When a robot loses power, two pins rise and must catch the motor shaft within a quarter turn. The shaft is 30 mm in diameter with two flats 28.6 mm apart, whose lower end is the datum, and a hub of 37 mm outside clamps the stopped piece from above. The pins have heads of 5.5 mm, stand opposite each other on a 48 mm circle, reach 2.2 mm above the datum when raised and rest 0.8 mm below it. A slipping disc limits the torque to 1.57 N m, but the pins strike hard each time; 1,500 pieces a year.

It is a flat profile with a shaped hole, so it is laser cut from 2.5 mm C45 and then hardened against the blows. The thickness covers the pins' 2.2 mm of engagement.

Four lobes catch the shaft within 90°. An even number lets both opposed pins strike together, so the load is a pure couple; with three lobes only one pin would bear. Each takes 1.57 / (2 × 0.024) = 33 N. The lobes are 6 mm wide, which leaves about 26 mm of free path between lobe and pin head for the pin to rise.

They reach out to 26 mm radius, past the middle of the heads. The round body ends at 20.5 mm, 0.75 mm inside them. The hole follows the shaft's flats with 0.1 mm of play on each side, and at the flats' corners the torque makes about 1,570 / 9 = 175 N. All outer corners are rounded by 1 mm.

CAD program (build123d, mm):

```python
"""Large ratchet."""

from collections import namedtuple
from dataclasses import dataclass
from math import cos, pi, radians, sin
from build123d import *

RATIO, GEAR_EFFICIENCY = 100, 0.8
BEARING_WIDTH = 7
WAVE_GAP = 1
END_TURNS = 4
WINDING_GAP = 1
BULKHEAD = 1.5
O_RING_CORD = 1
O_RING_GROOVE = (1.5, 0.8)
SEAL_GROOVE = (2.4, 1.3)
SEAL_GAP = 0.5
BOARD = 1.6
BOARD_GAP = 8
BOARD_ANGLES, RING_ANGLES = (30, 112, 248, 330), (64, 180, 296)  # the boards' spacers and the brake ring's screws
SHEET = 1
SHIM, DISC, LINING = 0.3, 2.5, 1
BRAKE_POCKET = WAVE_GAP + SHIM + DISC + LINING
SLIDER = 5
Pin = namedtuple("Pin", "shank length head height")
CATCH_PIN = Pin(4.5, SLIDER, 5.5, 3.9)
RATCHET = 2.5
LOBE_WIDTH = 6
SHAFT_FLAT = 0.7
FORK_WIDTH = 6
Encoder = namedtuple("Encoder", "sensor pairs pole outside bits")
TRACK_PITCH = 3.6
ENCODER_GAP = 1.4


@dataclass(frozen=True)
class JointSize:
    """One size of joint module. Origin: middle of the output face; +z toward the cap, +x toward the side port."""

    name: str
    barrel: float  # diameters of housing and side port
    port: float
    port_z: float  # the port's axis above the output face, and its shoulder from the joint's axis
    port_x: float
    ring: float  # seam: widths of bright ring and band; groove, spigot and bore diameters
    band: float
    groove: float
    spigot: float
    spigot_length: float
    port_bore: float
    screw: int
    seam_screws: tuple  # count, length
    slants: tuple  # cap band's lower edge, housing's rim, band's upper edge: height above the port's axis, angle
    cap_band: float
    cap_top: float
    cap_edge: float
    posts: tuple  # radius and angles of the four posts under the cap screws
    post_length: float
    room: float
    web: float  # from here on all is inside
    gear: tuple  # hat-type strain wave gear: diameter, length, screw circle, screw length
    spline: tuple  # its rigid ring, likewise
    cup: float
    bearing: tuple  # number, bore, outside
    input_bore: float
    plate: float
    stator: tuple  # outside, bore, length
    sleeve: float
    shaft: tuple  # outside, bore
    tube: tuple
    guide_r: float
    catch_r: float
    slider_r: float
    disc_r: float
    preload_strip: tuple  # wave springs: width and thickness. This one preloads the bearings with 40 N
    slip_strip: tuple  # this one presses the brake disc with 107 N (large) or 49 N (small)
    solenoid_y: float
    lead_y: float
    low_spacer: float
    encoder: Encoder
    set_angle: float  # of the encoder hubs' set screws, where the housing's rim is low
    grip: float  # bore of the cable bushes
    power_stack: str  # the connector between power and control board, and its pins for each pole of the 48 V
    rail_pins: int
    motor_watts: int
    torque_constant: float  # N m an ampere; at full speed both windings give back 40 V
    amps: tuple  # lasting and peak
    speed: int  # degrees a second
    grams: tuple  # rigid ring, flexspline, wave generator, stator, rotor

    front = property(lambda j: j.ring + j.band + 0.3)
    seam_z = property(lambda j: j.ring + j.band / 2)
    socket = property(lambda j: j.spigot_length + 0.5)
    seam_root = property(lambda j: j.spigot - 2 * O_RING_GROOVE[1])
    seam_ring = property(lambda j: j.spigot - 2 * O_RING_CORD)
    dowel_r = property(lambda j: (j.spigot + j.port_bore) / 4)
    gear_z = property(lambda j: j.socket + j.web)
    seal_bore = property(lambda j: j.gear[0] - 2 * (SEAL_GAP + SEAL_GROOVE[1]))
    seal_z = property(lambda j: j.gear_z - 2.7)
    race_z = property(lambda j: j.gear_z + j.spline[1])
    plate_z = property(lambda j: j.gear_z + j.gear[1])
    seat_z = property(lambda j: j.plate_z + j.plate)
    sleeve_z = property(lambda j: j.plate_z + 1)
    stator_top = property(lambda j: j.seat_z + 1 + j.stator[2])
    input_top = property(lambda j: j.stator_top - 9)
    stack_top = property(lambda j: j.stator_top - END_TURNS)
    relief_top = property(lambda j: j.stator_top + WINDING_GAP)
    deck = property(lambda j: j.relief_top + BULKHEAD + BRAKE_POCKET)
    snap_z = property(lambda j: j.sleeve_z - BEARING_WIDTH)
    lining_bore = property(lambda j: 2 * j.guide_r + 6)
    lobe_r = property(lambda j: j.catch_r + 2)
    arm_y = property(lambda j: j.slider_r - 2)
    pivot_x = property(lambda j: -j.slider_r - FORK_WIDTH / 2 - 0.5)
    pivot_length = property(lambda j: 2 * (j.arm_y + SHEET + 2))
    tab_y = property(lambda j: j.solenoid_y + 3.5)
    motor_ring_z = property(lambda j: j.board_z(0) - ENCODER_GAP)
    output_ring_z = property(lambda j: j.board_z(0) + BOARD + ENCODER_GAP)
    sensor_r = property(lambda j: j.encoder.pairs * j.encoder.pole / pi - TRACK_PITCH / 2)
    post_top = property(lambda j: j.deck + j.post_length)
    ear_r = property(lambda j: j.slider_r + 11.5)
    ear_points = property(lambda j: [polar(j.ear_r, angle)[:2] for angle in RING_ANGLES])
    spacer_points = property(lambda j: [polar(j.posts[0], angle)[:2] for angle in BOARD_ANGLES])
    bush_x = property(lambda j: j.room / 2 - 10)
    board_r = property(lambda j: j.room / 2 - 0.8)
    o_rings = property(lambda j: (j.cup + 2, j.gear[2] - 9))
    torques = property(lambda j: [round(amps * j.torque_constant * (RATIO + 1) * GEAR_EFFICIENCY) for amps in j.amps])

    def board_z(self, level):
        return self.deck + self.low_spacer + level * (BOARD + BOARD_GAP)

    @property
    def post_angles(self):
        return [side * angle for angle in self.posts[1:] for side in (1, -1)]

    @property
    def post_points(self):
        return [polar(self.posts[0], angle)[:2] for angle in self.post_angles]

    @property
    def stack_places(self):
        """x, y and turn of the board-to-board connectors."""
        return {"Signal": (-self.encoder.outside / 2 - 11, 0, 90), "Power": (*polar(self.posts[0] - 11, 143)[:2], 53)}


LARGE = JointSize(
    "Large", barrel=118, port=114, port_z=72, port_x=71,
    ring=3, band=7.8, groove=111, spigot=102, spigot_length=12, port_bore=88, screw=4, seam_screws=(10, 10),
    slants=((50, 23), (54, 21.5), (61, 20)), cap_band=124, cap_top=85.5, cap_edge=5,
    posts=(50.5, 43, 143), post_length=50, room=110,
    web=6, gear=(110, 34, 102, 35), spline=(85, 10, 77, 12), cup=64, bearing=(6807, 35, 47), input_bore=29, plate=4,
    stator=(92, 52, 30), sleeve=39, shaft=(30, 25), tube=(23, 20),
    guide_r=20, catch_r=24, slider_r=30, disc_r=30, preload_strip=(2.5, 0.4), slip_strip=(5, 0.45), solenoid_y=36,
    lead_y=-40.5, low_spacer=22, encoder=Encoder("iC-MU", 64, 1.28, 56, 19), set_angle=150, grip=4.3,
    power_stack="Heavy", rail_pins=8, motor_watts=500, torque_constant=0.125, amps=(13, 20), speed=180, grams=(560, 570, 310, 560, 150))


def polar(r, angle, z=0):
    return (r * cos(radians(angle)), r * sin(radians(angle)), z)


j = LARGE

hub = j.catch_r - CATCH_PIN.head / 2 - 0.75
with BuildPart() as ratchet:
    with BuildSketch() as plan:
        Circle(hub)
        for angle in (45, -45):
            Rectangle(2 * j.lobe_r, LOBE_WIDTH, rotation=angle)
        fillet([v for v in plan.vertices() if abs(v.Y) > 1], 1)
        with BuildSketch(mode=Mode.SUBTRACT):
            Circle(j.shaft[0] / 2 + 0.1)
            Rectangle(j.shaft[0] - 2 * SHAFT_FLAT + 0.2, 2 * j.shaft[0], mode=Mode.INTERSECT)
    extrude(amount=RATCHET)

result = ratchet.part
```
